Turning this part by hand slackens the saw's blade by lifting an M10 rod that carries the swinging drive. It works in a fixed stainless sleeve with an M16 thread over its top 30 mm; below that the bore is 17 mm. The rod runs through the middle. With the part screwed down, the underside of the rod's nut stands 37.5 mm above the sleeve's top, and a 20 mm washer, 1.5 mm thick, lies between nut and part. The rod must be free to sink 10 mm from there, and be lifted 20 mm. Lifting takes up to 1030 N; a broken blade drops the nut with an estimated 7 kN. Two 8 x 40 mm grooved pins form the handle. A table lies 80 mm above the sleeve. It is wetted daily, and 800 are made a year.

The part must be a screw with the rod passing through it, so it is turned from bar and drilled 10.3 mm right through. Phosphor bronze is chosen because stainless threads would gall in the stainless sleeve.

The M16 thread is 44 mm long. After the full 30 mm of travel about 18 mm is still engaged, more than one diameter. A 13 mm relief, 4 mm long, lets the thread run out below the head; there the 1030 N gives 1030 / 49 mm² = 21 MPa.

The head is 36 mm in diameter and 26 mm high, which leaves the 10 mm gap under the nut and its washer. Screwed down, it sits on the sleeve's end face, so the shock of a broken blade passes through the head and not the thread. A reamed 8 mm cross hole, 8 mm below the top, takes both handle pins. Each gets 12 mm of seat and stops short of the rod's bore.

The model, in FreeCAD:

```python
"""Tension knob. z = 0 is the thread's lower end; with the knob screwed down, the sleeve's top is at z = 48."""

import FreeCAD as App
import Part
from FreeCAD import Vector

CHAMFER = 0.5
ROD_HOLE = 10.3
JACK = 16
JACK_HEAD = (36, 26)
HANDLE_D = 8
JACK_STEPS = [(JACK, 44), (13, 4), JACK_HEAD]
JACK_L = sum(length for _, length in JACK_STEPS)


def turned(steps):
    """A round piece from its diameters and lengths, with both ends chamfered."""
    cylinders = []
    z = 0
    for d, length in steps:
        cylinders.append(Part.makeCylinder(d / 2, length, Vector(0, 0, z)))
        z += length
    piece = cylinders[0].multiFuse(cylinders[1:])
    ends = [e for e in piece.Edges if min(abs(e.CenterOfMass.z), abs(e.CenterOfMass.z - z)) < 1e-4]
    return piece.makeChamfer(CHAMFER, ends)


handle_hole = Part.makeCylinder(
    HANDLE_D / 2, 2 * JACK_HEAD[0], Vector(-JACK_HEAD[0], 0, JACK_L - HANDLE_D), Vector(1, 0, 0)
)
rod_hole = Part.makeCylinder(ROD_HOLE / 2, JACK_L + 2, Vector(0, 0, -1))

knob = turned(JACK_STEPS).cut(rod_hole).cut(handle_hole)

result = knob
Part.show(result)
```
